Backbone and propeller guard of a 25 g indoor racing quadcopter; 2,000 a year. Millimetres: x rearward, y right, z up from the floor.

- Motors: faces at (±23, ±23, 3.4). Three M1.4 × 3 screws from below on a 6.6 circle, one hole 27.5° outward from the x direction; threads 1.5 deep. A 2.0 washer turns beneath each face.
- Propellers: radius 15.4, tips near z 13.4.
- Board: silicone sleeves, bore 2.7, 4.4 across, at (18.4, 0) and (0, ±18.4), seated at z 12.4 and clamped at 15.0 by 1.4 mm thread-forming screws.
- Camera mount: feet at (0, ±18.4, 15.0), under the sleeves' screws, and at (-18.4, 0, 16.0), same screw.
- Socket under the board: x 12.8 to 15.7, 6 wide, down to z 8.9. Receiver in the middle: down to z 9.9.
- Cell: 12 wide, 6.0 to 6.5 thick, slid in from behind by hand, gripped without play.
- Wall hits: 22 N on a guard.

Repeated hits call for a plastic that bends far before it breaks, and flight calls for a light one: PP, injection moulded in one piece.

Each guard has a 16.35 mm bore radius, which leaves about 1 mm at the blade tips, and a 0.85 mm wall flaring to a lip. Four struts carry a 1.6 mm motor seat, so the screws engage 1.4 mm of thread. A 2.8 mm hole clears the washer.

The cell bay has straps and ledges above, hoops and an arched leaf below. They are staggered in plan, so a mould opening up and down needs no slides. Leaf and strap pads stand 5.6 mm apart, and every cell spreads them by 0.4 to 0.9 mm. The ledges' tops at z 8.9 stay 1 mm under the receiver.

The posts taper to 2.8 mm, stretching the sleeves slightly, with 1.1 mm pilot holes. A flat on the rear pad leaves the socket 0.5 mm to move. Strength at 22 N must be tested.

The part in build123d (millimetres):

```python
"""Frame."""

import math
from build123d import *

UP = (Align.CENTER, Align.CENTER, Align.MIN)
DOWN = (Align.CENTER, Align.CENTER, Align.MAX)
ARM = 23  # each rotor axis from the middle, along x and y
POST_SQUARE = 26  # standard 26 x 26 board pattern, turned 45 degrees
POST_R = POST_SQUARE / math.sqrt(2)
ROTORS = {  # side in x and y, sense seen from above, angle of the first blade at rest
    "front left": (-1, -1, 1, 6),
    "rear left": (1, -1, -1, 33),
    "rear right": (1, 1, 1, 20),
    "front right": (-1, 1, -1, 89),
}
RING_BORE_R = 16.35
RING_WALL = 0.85
RING_LIP_R = 18.2
RING_LOW = 12.2
RING_WAIST = 13.4  # the bell mouth flares from here
RING_TOP = 15.6
LIP_LAND = (15, 15.3)  # heights between which the lip is upright
LIP_FLAT = (17.5, 17.9)  # radii of the flat on top
SEAT_TOP = 3.4
SEAT_THICK = 1.6
SEAT_LOW = SEAT_TOP - SEAT_THICK
SEAT_LOBE_R = 1.6
SEAT_HOLE = 2.8  # clears the washer that turns beneath the motor's face
SEAT_SCREW_HOLE = 1.5
SEAT_ANGLE = 27.5
STRUT_ANGLES = [SEAT_ANGLE + a for a in (-28.5, 30.5, 134.5, 225.5)]
STRUT_THICK = (0.85, 1.15)  # at the seat and under the ring
STRUT_FLARE = 0.7
STRUT_ROOT = (3, 9.5, 1.9)  # it widens into the seat: radii, and width at the inner one
STRUT_BACK = [(4.9, SEAT_TOP), (9, 4), (14, 6.6), (16.25, 11.2)]  # radius and height along the upper edge
STRUT_BELLY = [(9.5, 2.6), (14.6, 4.9), (17.15, 11)]  # and along the lower edge
BRIDGE_THICK = 0.9
BRIDGE_TOP = 15.5
BRIDGE_FLARE = (3.4, 2)  # the end bridges widen into the rings: length, width
SIDE_BRIDGE = ((6.4, 28.45), 29.4)  # the end of its middle line, and its crown
END_BRIDGE_X = 25.15
NOSE_HALF = 4.5
NOSE_TIP_X = 30.2
NOSE_TIP_R = 0.9
NOSE_TOP = 15.3
NOSE_SLOPE = 26
NOSE_WALL = 0.9  # hollow from below
BAR_THICK = 1
BAR_LOW = 10.9
BAR_TOP = 12.4
BAR_ANGLE = 56
BAR_LENGTH = 9.5
PAD_R = 2.6
GUSSET = [(18.4, 15.25), (18.7, BAR_TOP)]  # where a bar rises to the ring's lip
POST_D = 2.8  # at the top
POST_TAPER = 0.05
POST_PILOT = 1.1
POST_LEAD_IN = 0.3
POST_TOP = 15
FRONT_POST_TOP = 16
CELL_WIDE = 12
CELL_THICK = (6, 6.5)  # thinnest and thickest
CELL_GRIP = 0.4  # the thinnest cell spreads the leaf and the straps by so much
BAY_HALF = CELL_WIDE / 2
BAY_DRAFT = 2.5
CRADLE_WALL = 0.9
RAIL_LOW = 6.9
RAIL_TOP = 8.9
RAIL_KNEE = 13.4  # where a rail has risen to the bar
RAIL_END = 15.6
STRAP_X = 10
STRAP_WIDE = 2.4
STRAP_LOW = 7.8
STRAP_PAD = (6, 0.3)  # a round pad under the middle of each strap: radius, height
HOOP_X = 7.1
HOOP_WIDE = 2.2
HOOP_DRAFT = 3.5
LEAF_WIDE = 5.2
LEAF_ROOT = 1  # radius where it widens into a hoop
LEAF_PAD = 5  # length of its flat
LEAF_BEND = 4
LEAF_TOP = STRAP_LOW - STRAP_PAD[1] - CELL_THICK[0] + CELL_GRIP
LEDGE = (10, 3.9)  # length, and inner edge from the middle
LEAD_IN = (1.3, 0.6)  # long, high: on the rear edges of straps, ledges and the rear hoop
MOTOR_PCD = 6.6  # standard three-hole whoop motor face
BOARD_HOLES = [(POST_R, 0), (0, POST_R), (0, -POST_R)]
GROMMET_D = 4.4
POST_SCREW = 1.4


def polar(r, degrees):
    return r * math.cos(math.radians(degrees)), r * math.sin(math.radians(degrees))


def flare(long, narrow, wide):
    """A trapezoid that widens along +x."""
    Polygon((0, -narrow / 2), (long, -wide / 2), (long, wide / 2), (0, narrow / 2), align=None)


def bowl_line():
    """The struts' upper edge and the ring's bell mouth, from the seat up to the top."""
    flat, ramp, knee, upright = STRUT_BACK
    Polyline((0, SEAT_TOP), flat, ramp)
    ThreePointArc(ramp, knee, upright)
    Polyline(upright, (RING_BORE_R, RING_LOW), (RING_BORE_R + 0.05, RING_WAIST))
    TangentArc((RING_BORE_R + 0.05, RING_WAIST), (LIP_FLAT[0], RING_TOP), tangent=(0.05, RING_WAIST - RING_LOW))


def guard():
    """The rear right guard round its rotor axis: ring, four struts and the motor seat."""
    outer = RING_BORE_R + RING_WALL
    with BuildPart() as kept:
        with Locations((0, 0, RING_LOW)):
            Cylinder(RING_LIP_R + 1, RING_TOP, align=UP)
        for angle in STRUT_ANGLES:
            low, high = (t / 2 for t in STRUT_THICK)
            with BuildSketch(Plane.YZ.rotated((0, 0, angle))):
                with BuildLine():
                    Polyline((0, SEAT_LOW - 1), (low - 0.02, SEAT_LOW - 1), (high, RING_LOW - STRUT_FLARE))
                    RadiusArc((high, RING_LOW - STRUT_FLARE), (high + STRUT_FLARE, RING_LOW), STRUT_FLARE * 1.2)
                    Line((high + STRUT_FLARE, RING_LOW), (0, RING_LOW))
                    mirror(about=Plane.YZ)
                make_face()
            extrude(amount=RING_LIP_R)
        with BuildSketch(Plane.XY.offset(SEAT_LOW - 1)):
            RegularPolygon(MOTOR_PCD / 2, 3, rotation=SEAT_ANGLE)
            offset(amount=SEAT_LOBE_R)
            inner, end, wide = STRUT_ROOT
            with Locations(*(Location(polar(end, angle), angle + 180) for angle in STRUT_ANGLES)):
                flare(end - inner, STRUT_THICK[0] - 0.1, wide)
        extrude(amount=SEAT_THICK + 2)
    with BuildPart() as duct:
        with BuildSketch(Plane.XZ):
            with BuildLine():
                bowl_line()
                Line((LIP_FLAT[0], RING_TOP), (LIP_FLAT[1], RING_TOP))
                TangentArc((LIP_FLAT[1], RING_TOP), (RING_LIP_R, LIP_LAND[1]), tangent=(1, 0))
                Line((RING_LIP_R, LIP_LAND[1]), (RING_LIP_R, LIP_LAND[0]))
                TangentArc((outer + 0.05, RING_WAIST - 0.4), (RING_LIP_R, LIP_LAND[0]), tangent=(0.06, 1))
                Polyline((outer + 0.05, RING_WAIST - 0.4), (outer, RING_LOW), STRUT_BELLY[2])
                ThreePointArc(*STRUT_BELLY)
                Polyline(STRUT_BELLY[0], (STRUT_BACK[0][0] + 0.4, SEAT_LOW), (0, SEAT_LOW), (0, SEAT_TOP))
            make_face()
        revolve(axis=Axis.Z)
        add(kept.part, mode=Mode.INTERSECT)
        Cylinder(SEAT_HOLE / 2, 2 * RING_LOW, mode=Mode.SUBTRACT)
        with PolarLocations(MOTOR_PCD / 2, 3, SEAT_ANGLE):
            Cylinder(SEAT_SCREW_HOLE / 2, 2 * RING_LOW, mode=Mode.SUBTRACT)
    return duct.part


def round_the_rotors(profile):
    """A profile of radii and heights, revolved about each rotor axis."""
    with BuildPart() as one:
        with BuildSketch(Plane.XZ):
            Polygon(*profile, align=None)
        revolve(axis=Axis.Z)
    with BuildPart() as four:
        with GridLocations(2 * ARM, 2 * ARM, 2, 2):
            add(one.part)
    return four.part


def nose(wall=0.0):
    """The pointed web on the rear bridge; with a wall, the hollow under it."""
    root = END_BRIDGE_X + BRIDGE_THICK / 2
    with BuildPart() as web:
        with BuildSketch(Plane.XY.offset(RING_LOW)) as plan:
            Polygon((END_BRIDGE_X - wall, -NOSE_HALF), (NOSE_TIP_X, 0), (END_BRIDGE_X - wall, NOSE_HALF), align=None)
            if wall:
                offset(amount=-wall, kind=Kind.INTERSECTION)
                split(bisect_by=Plane.YZ.offset(root))
            fillet(plan.vertices().sort_by(Axis.X)[-1], NOSE_TIP_R - wall / 2)
        extrude(amount=NOSE_TOP - RING_LOW, taper=1)
        split(bisect_by=Plane((root, 0, NOSE_TOP - wall - 0.1), z_dir=Vector(0, 0, 1).rotate(Axis.Y, NOSE_SLOPE)), keep=Keep.BOTTOM)
    return web.part


def v_bars():
    """Four V-shaped bars from ring to ring, each rising to the lips at its ends; front and rear, webs take the cradle's rails."""
    with BuildSketch(mode=Mode.PRIVATE) as vee:
        for side in (1, -1):
            with Locations(Location((POST_R, 0), side * (180 - BAR_ANGLE))), Locations((BAR_LENGTH / 2, -side * (PAD_R - BAR_THICK / 2))):
                Rectangle(BAR_LENGTH, BAR_THICK)
    with BuildPart() as below:
        Box(4 * ARM, 4 * ARM, BAR_TOP, align=UP)
        add(round_the_rotors([(0, BAR_LOW), (GUSSET[1][0], BAR_LOW), GUSSET[1], GUSSET[0], (0, GUSSET[0][1])]))
        add(round_the_rotors([(0, 0), (GUSSET[1][0], 0), (GUSSET[1][0], BAR_LOW), (RING_BORE_R + 0.6, RING_LOW + 0.1), (0, RING_LOW + 0.1)]), mode=Mode.SUBTRACT)
    with BuildPart() as bars:
        with BuildSketch(Plane.XY.offset(RING_TOP)):
            with PolarLocations(0, 4):
                add(vee.sketch)
            for sx, sy, _, _ in ROTORS.values():
                web = [(RAIL_KNEE - 0.3, BAY_HALF + 0.15), (RAIL_END + 1.3, BAY_HALF + 0.15), (RAIL_KNEE + 1.4, BAY_HALF + 3.4), (RAIL_KNEE - 0.3, BAY_HALF + 3.4)]
                Polygon(*[(sx * x, sy * y) for x, y in web][::sx * sy], align=None)
        extrude(amount=BAR_LOW - RING_TOP, taper=1)
        add(below.part, mode=Mode.INTERSECT)
    return bars.part


def guide(x, long, proud=0.0):
    """The section of a strap or ledge, with a ramp under its rear edge."""
    front, rear = x - long / 2, x + long / 2
    Polygon((front, STRAP_LOW - proud), (rear - LEAD_IN[0], STRAP_LOW - proud), (rear, STRAP_LOW + LEAD_IN[1]), (rear, RAIL_TOP), (front, RAIL_TOP), align=None)


def strap_pads():
    """The cell bears on the middle of each strap, so the straps spring with the leaf."""
    radius, proud = STRAP_PAD
    with BuildPart() as pads:
        with BuildSketch(Plane.XZ):
            for x in (STRAP_X, -STRAP_X):
                guide(x, STRAP_WIDE, proud)
        extrude(amount=BAY_HALF, both=True)
        with BuildSketch(Plane.YZ), Locations((0, STRAP_LOW - proud + radius)):
            Circle(radius)
        extrude(amount=ARM, both=True, mode=Mode.INTERSECT)
    return pads.part


def leaf_line(drop=0.0):
    """The leaf's upper face, from hoop to hoop, lowered by the drop."""
    rear = [(LEAF_PAD / 2, LEAF_TOP), (HOOP_X - HOOP_WIDE / 2, CRADLE_WALL), (HOOP_X - 0.2, CRADLE_WALL)]
    return [(x, z - drop) for x, z in (*((-x, z) for x, z in rear[::-1]), *rear)]


def leaf_windows():
    """The room on each side of the leaf, from hoop to hoop and up to the ledges."""
    with BuildPart() as windows:
        with BuildSketch(), GridLocations(0, LEAF_WIDE + BAY_HALF, 1, 2):
            RectangleRounded(2 * HOOP_X - HOOP_WIDE, BAY_HALF, LEAF_ROOT)
        extrude(amount=RAIL_TOP, taper=HOOP_DRAFT)
    return windows.part


def cradle():
    """Two leaning rails with straps and ledges above the cell and two hoops below it. The cell slides in from behind; the ledges keep its nose down
    while it flattens an arched leaf, which presses it up against the straps' pads. In a hard landing it sinks on to the hoops."""
    half, taper = HOOP_WIDE / 2, RAIL_LOW * math.tan(math.radians(HOOP_DRAFT))
    with BuildPart() as leaf:
        with BuildSketch(Plane.XZ):
            with BuildLine():
                top, under = (FilletPolyline(*leaf_line(drop), radius=LEAF_BEND) for drop in (0, CRADLE_WALL))
                for end in (0, 1):
                    Line(top @ end, under @ end)
            make_face()
        extrude(amount=LEAF_WIDE / 2 + LEAF_ROOT - 0.1, both=True)
        add(leaf_windows(), mode=Mode.SUBTRACT)
    with BuildPart() as tray:
        with BuildSketch(Plane.XZ):
            with BuildLine():
                Line((0, RAIL_TOP), (STRAP_X + STRAP_WIDE / 2, RAIL_TOP))
                TangentArc((STRAP_X + STRAP_WIDE / 2, RAIL_TOP), (RAIL_KNEE - 0.4, RAIL_TOP + 1.6), tangent=(1, 0))
                Polyline((RAIL_KNEE - 0.4, RAIL_TOP + 1.6), (RAIL_KNEE - 0.2, BAR_TOP), (RAIL_END, BAR_TOP), (RAIL_END - 0.4, BAR_LOW))
                TangentArc((STRAP_X + STRAP_WIDE / 2, RAIL_LOW), (RAIL_END - 0.4, BAR_LOW), tangent=(1, 0))
                Polyline((STRAP_X + STRAP_WIDE / 2, RAIL_LOW), (HOOP_X + half + taper, RAIL_LOW), (HOOP_X + half, 0), (HOOP_X - half, 0),
                         (HOOP_X - half - taper, RAIL_LOW), (0, RAIL_LOW))
                mirror(about=Plane.YZ)
            make_face()
        extrude(amount=ARM, both=True)
        lean = RING_TOP * math.tan(math.radians(BAY_DRAFT))
        with BuildSketch(Plane.YZ) as section:
            side = BAY_HALF + CRADLE_WALL
            Polygon((-side, 0), (side, 0), (side + lean, RING_TOP), (-side - lean, RING_TOP), align=None)
            fillet(section.vertices().group_by(Axis.Y)[0], 1.2)
            add(bay(), mode=Mode.SUBTRACT)
        extrude(amount=ARM, both=True, mode=Mode.INTERSECT)
        with BuildSketch(Plane.XZ):
            for x in (STRAP_X, -STRAP_X):
                guide(x, STRAP_WIDE)
        extrude(amount=side, both=True)
        for way in (1, -1):
            with BuildSketch(Plane.XZ.offset(way * LEDGE[1])):
                guide(0, LEDGE[0])
            extrude(amount=way * (side - LEDGE[1]))
        add([leaf.part, strap_pads()])
        with BuildSketch(Plane.XZ), Locations((HOOP_X + half, CRADLE_WALL)):
            long, high = LEAD_IN
            Polygon((-long, 0), (long, -2 * high), (long, 0), align=None)
        extrude(amount=BAY_HALF - 0.4, both=True, mode=Mode.SUBTRACT)
    return tray.part


def bay():
    """The section of the room between the cradle's rails; it is upright along the rails, which both halves of the mould pass."""
    slope = math.tan(math.radians(BAY_DRAFT))
    right = [(BAY_HALF + leaned * slope, z) for leaned, z in ((CRADLE_WALL, CRADLE_WALL), (RAIL_LOW, RAIL_LOW), (RAIL_LOW, RING_TOP))]
    with BuildSketch(mode=Mode.PRIVATE) as room:
        Polygon(*right, *((-y, z) for y, z in right[::-1]), align=None)
        fillet(room.vertices().group_by(Axis.Y)[0], 0.4)
    return room.sketch


one, tip, hollow, bars, tray = guard(), nose(), nose(NOSE_WALL), v_bars(), cradle()
mid = RING_BORE_R + RING_WALL / 2
bores = round_the_rotors([(0, 0), (mid, 0), (mid, RING_WAIST), (LIP_FLAT[1], LIP_LAND[1]), (LIP_FLAT[1], RING_TOP), (0, RING_TOP)])
with BuildPart() as frame:
    with BuildSketch(Plane.XY.offset(RING_LOW)):
        (x, y), crown = SIDE_BRIDGE
        for side in (1, -1):
            SlotArc(Edge.make_three_point_arc((-x, side * y), (0, side * crown), (x, side * y)), BRIDGE_THICK)
        with Locations((END_BRIDGE_X, 0), (-END_BRIDGE_X, 0)):
            Rectangle(BRIDGE_THICK, 2 * (ARM - RING_BORE_R))
            with PolarLocations(ARM - RING_BORE_R - BRIDGE_FLARE[0], 2, 90):
                flare(BRIDGE_FLARE[0], BRIDGE_THICK, BRIDGE_FLARE[1])
    extrude(amount=BRIDGE_TOP - RING_LOW, taper=0.5)
    with PolarLocations(0, 2):
        add(tip)
        add(hollow, mode=Mode.SUBTRACT)
    add(bars)
    add(tray)
    add(bores, mode=Mode.SUBTRACT)
    with Locations((0, 0, BAR_TOP)), PolarLocations(POST_R, 4):
        Cylinder(PAD_R, BAR_TOP - BAR_LOW, align=DOWN)
    with Locations((POST_R - GROMMET_D / 2, 0, BAR_TOP)):  # a flat on the rear pad lets the set-up socket float with the board
        Box(PAD_R, 2 * PAD_R, BAR_TOP - BAR_LOW, align=(Align.MAX, Align.CENTER, Align.MAX), mode=Mode.SUBTRACT)
    for (x, y), top in [*((at, POST_TOP) for at in BOARD_HOLES), ((-POST_R, 0), FRONT_POST_TOP)]:
        with Locations((x, y, BAR_TOP)):
            Cone(POST_D / 2 + POST_TAPER, POST_D / 2, top - BAR_TOP, align=UP)
            Cylinder(POST_PILOT / 2, RING_TOP, mode=Mode.SUBTRACT)
        with Locations((x, y, top)):
            Cone(POST_PILOT / 2, POST_SCREW / 2, POST_LEAD_IN, align=DOWN, mode=Mode.SUBTRACT)
    right = Pos(ARM, ARM) * one
    right = [right, right.mirror(Plane.YZ)]
    add([*right, *(g.mirror(Plane.XZ) for g in right)])

result = frame.part
```
